The foot of a hanging door leaf is kept in line by a strip that runs through a fixed floor guide. Design the strip. Datum: the leaf's middle and the floor, in mm.

- Five M5 clinch nuts in the leaf's back, 39 above the floor, at the middle and 124 and 248 to each side.
- Guide: groove 4 wide, its floor 9.5 and its top 19 above the floor, cheeks 37 long. Its middle is 297 outward of the leaf's middle when shut and 233 inward when open.
- The leaf is 635 wide; the strip must not stick out past it.
- Can be let down by at least 5 where the floor is low.
- Load: 130 N square to the strip, anywhere in the travel.
- Must slide without paint rubbing off.
- 2,000 a year; edges safe to handle.

Because the guide stands still while the leaf travels 530, the strip has to be nearly as long as the leaf: 630, with 2.5 to spare at each end. It is S235 steel, 3 thick, which leaves about 1 mm of play in the groove. It is laser cut, its edges broken by 0.25, and zinc plated rather than painted because it slides.

It reaches from 12 to 56 above the floor. That puts it 7 deep in the groove and keeps it 2.5 off the groove's floor. Upright slots let it down by 7 or up by 1.

The worst place is the outer end with the leaf shut. The guide then pushes 49 beyond the last screw: 130 x 49 = 6,370 N mm. Through the slot 30.5 mm of height remains, so the stress is 6,370 / (30.5 x 9 / 6) = 139 MPa, against a yield of 235.

The model, in FreeCAD:

```python
"""Levelling tab. Runs in the floor guide; where the floor is low, tab and guide are let down in their slots."""

import FreeCAD as App
import Part
from FreeCAD import Vector

THICK = 3
CLEAR = {3: 3.4, 4: 4.5, 5: 5.5, 6: 6.6}  # clearance holes
BREAK = 0.25  # edge break of the blanks that are too long to tumble, and pass a deburring brush instead
ADJUST = 6
TAB_L, TAB_BOTTOM, TAB_TOP, TAB_SCREWS, TAB_SCREW_Z = 630, 12, 56, (-248, -124, 0, 124, 248), 39


def flat_edges(plate):
    """The outline and the holes of a flat piece, on both its sides."""
    return [e for f in plate.Faces if abs(f.normalAt(0, 0).z) > 0.99 for e in f.Edges]


def upright_slot(x, y, length, width):
    """A slot along Y, centred on x, y; length is over the round ends."""
    r = width / 2
    low, high = y - length / 2 + r, y + length / 2 - r
    outline = Part.Wire([
        Part.LineSegment(Vector(x + r, low, 0), Vector(x + r, high, 0)).toShape(),
        Part.Arc(Vector(x + r, high, 0), Vector(x, high + r, 0), Vector(x - r, high, 0)).toShape(),
        Part.LineSegment(Vector(x - r, high, 0), Vector(x - r, low, 0)).toShape(),
        Part.Arc(Vector(x - r, low, 0), Vector(x, low - r, 0), Vector(x + r, low, 0)).toShape(),
    ])
    return Part.Face(outline).extrude(Vector(0, 0, THICK))


slots = [upright_slot(x, TAB_SCREW_Z + ADJUST / 2, ADJUST + 2 + CLEAR[5], CLEAR[5]) for x in TAB_SCREWS]

tab = Part.makeBox(TAB_L, TAB_TOP - TAB_BOTTOM, THICK, Vector(-TAB_L / 2, TAB_BOTTOM, 0))
tab = tab.makeFillet(4, [e for e in tab.Edges if e.BoundBox.ZLength > THICK / 2])
for slot in slots:
    tab = tab.cut(slot)
tab = tab.makeChamfer(BREAK, flat_edges(tab))

result = tab
Part.show(result)
```
